The underside of an electrical cabinet, 80 mm above a shop floor, needs a cover against dirt and hands, which carries nothing but itself. Measured from the cabinet's middle, two 40 mm wide rails with slots for M6 nuts run from front to rear, centred 530 mm to the left and right, and two sill rails close the front and rear with their inner faces at 620 mm; foot plates stand below the rails' undersides from that same 620 mm outward. In each inner corner a bracket reaches along the sill rail to 470 mm from the middle and begins 2.5 mm above the rails' undersides. Yearly need: 200.

Since the floor carries only itself, thin sheet will do: 1.2 mm DC01, laser cut, folded and powder coated. It measures 1238 x 1084 mm, which leaves 1 mm to the sill rails at front and rear and laps 32 mm onto each side rail. At the four corners, beside the folds, the sheet ends 2.4 mm further in, and so clears the foot plates by 3.4 mm. Eight 6.6 mm holes take M6 screws into the rails' slots. The sheet weighs about 13 kg, so each screw holds some 16 N.

The front and rear edges have no screws and span 1020 mm between the rails. Flat, they would hang down and open a gap. I fold them up by 15 mm, inside the sill rails. Such an upstand has a second moment of 1.2 x 15³ / 12 = 340 mm⁴, against 0.14 mm⁴ for each millimetre of flat sheet.

The folds are 930 mm long and stop 5 mm short of the corner brackets, which they would otherwise hit.

The model, in FreeCAD:

```python
"""Floor panel, drawn upside down: its underside is z = 0, and -z points up into the cabinet. The origin is the cabinet's middle, x runs between front and rear."""

import math

import FreeCAD as App
import Part
from FreeCAD import Vector

CLEAR = {3: 3.4, 4: 4.5, 5: 5.5, 6: 6.6, 8: 9, 10: 11}
GRID = 40
FRAME_W, FRAME_D = 1100, 1320
FACE_X, FACE_Y = FRAME_W / 2, FRAME_D / 2
POST_X = FACE_X - GRID / 2
INNER_Y = FACE_Y - GRID
PANEL_T, PANEL_LAP, PANEL_FOLD, PANEL_GAP = 1.2, 12, 15, 1
SIDE_PANEL_SCREWS = (-540, -180, 180, 540)
FOLD_SHORT = 65  # a panel's folds end this far from its screw rows, clear of the corner brackets
BOTH = (-1, 1)  # front and rear, or left and right


def pierce(shape, points, d):
    """Holes along z, right through the piece being built."""
    box = shape.BoundBox
    holes = [Part.makeCylinder(d / 2, box.ZLength + 2, Vector(x, y, box.ZMin - 1)) for x, y in points]
    return shape.cut(holes)


def folded(edge, t, depth, width):
    """Sheet of thickness t, bent down to -depth with its outer face on x = edge; inside radius t."""
    y = -width / 2
    bend = edge - 2 * t  # the bend starts here, and its axis is 2 t below the sheet's outer face
    s = math.sqrt(0.5)

    def on_bend(r):
        return Vector(bend + r * s, y, -2 * t + r * s)

    outer_top, outer_side = Vector(bend, y, 0), Vector(edge, y, -2 * t)
    inner_top, inner_side = Vector(bend, y, -t), Vector(edge - t, y, -2 * t)
    outer_end, inner_end = Vector(edge, y, -depth), Vector(edge - t, y, -depth)
    profile = Part.Wire([
        Part.Arc(outer_top, on_bend(2 * t), outer_side).toShape(),
        Part.makeLine(outer_side, outer_end),
        Part.makeLine(outer_end, inner_end),
        Part.makeLine(inner_end, inner_side),
        Part.Arc(inner_side, on_bend(t), inner_top).toShape(),
        Part.makeLine(inner_top, outer_top),
    ])
    return Part.Face(profile).extrude(Vector(0, width, 0))


def tray(w, h, t, folds):
    """Sheet w x h with its outer face on z = 0 and edges folded to -z. folds: {direction of the edge in degrees: (depth, length)}."""
    reach = {turn: (h if turn % 180 else w) / 2 for turn in (0, 90, 180, 270)}
    flat = {turn: r - 2 * t * (turn in folds) for turn, r in reach.items()}
    sheet = Part.makeBox(flat[0] + flat[180], flat[90] + flat[270], t, Vector(-flat[180], -flat[270], -t))
    edges = [
        folded(reach[turn], t, depth, length).rotated(Vector(0, 0, 0), Vector(0, 0, 1), turn)
        for turn, (depth, length) in folds.items()
    ]
    return sheet.multiFuse(edges).removeSplitter()


def panel_screws(span, rows):
    return [(x, k * span / 2) for x in rows for k in BOTH]


def panel(width, span, rows, t=PANEL_T):
    """A sheet that laps two profiles span apart (along y), its free edges folded in between them."""
    fold = (PANEL_FOLD, span - 2 * FOLD_SHORT)
    sheet = tray(width, span + 2 * PANEL_LAP, t, {0: fold, 180: fold})
    return pierce(sheet, panel_screws(span, rows), CLEAR[6])


FLOOR_PANEL = (2 * (INNER_Y - PANEL_GAP), 2 * POST_X, SIDE_PANEL_SCREWS)

result = panel(*FLOOR_PANEL)
Part.show(result)
```
